If the robot's elbow overruns, a polyurethane pad on the link arm hits a fixed stop on the arm's elbow ring. Design that stop. It is struck from either side, with up to 11.5 kN.

The ring is cast aluminium, with a flat face between radii 92.5 and 125 from the elbow's axis, and a 2 mm chamfer outside it. We can mill a radial slot in it, up to 5 mm deep and about 28 wide, and tap threads below. The pads are centred on radius 113. They are 40 mm long radially, and reach from 3.5 to 21.5 mm above the ring's face. The link arm sweeps past 22 mm above that face. Oil mist and shop air; 1,500 a year.

Screws alone should not take 11.5 kN sideways, so the block sits in the slot and the slot's wall takes the push. Its upright edges are rounded by 2 mm, so 32 mm of its side bears on the ring, from radius 95 to 127. At 5 mm depth, less the ring's chamfer, that is 73 MPa on the aluminium (11,500 / 158).

The block is C45, milled from flat bar and zinc plated: 40 long like the pads, 28 wide and 25 high. It stands 20 mm out of the ring, 2 mm short of the link arm.

The pad pushes about 14 mm above the middle of the slot's wall and tries to tip the block. Two M8 screws on its centreline hold it with 5.9 kN each (11.5 x 14.3 / 14 / 2), well within their preload. Their holes sit 10 mm inward and 6 mm outward of the middle, which leaves metal round the outer thread in the ring. The heads are sunk 11 mm, below the top face.

CAD program (CadQuery, mm):

```python
"""Stop block. x points away from the elbow's axis and is 0 at radius 113; z = 0 is the slot's floor, 5 mm below the ring's face."""

import cadquery as cq

CLEARANCE = {8: 9}

BLOCK_SIZE = (40, 28, 25)
BLOCK_HOLES = [(-10, 0), (6, 0)]
SUNK = (14, 11)  # counterbore: diameter, depth

result = (
    cq.Workplane("XY")
    .box(*BLOCK_SIZE, centered=(True, True, False))
    .edges("|Z")
    .fillet(2)
    .faces(">Z")
    .workplane(origin=(0, 0, BLOCK_SIZE[2]))
    .pushPoints(BLOCK_HOLES)
    .cboreHole(CLEARANCE[8], *SUNK)
)
```
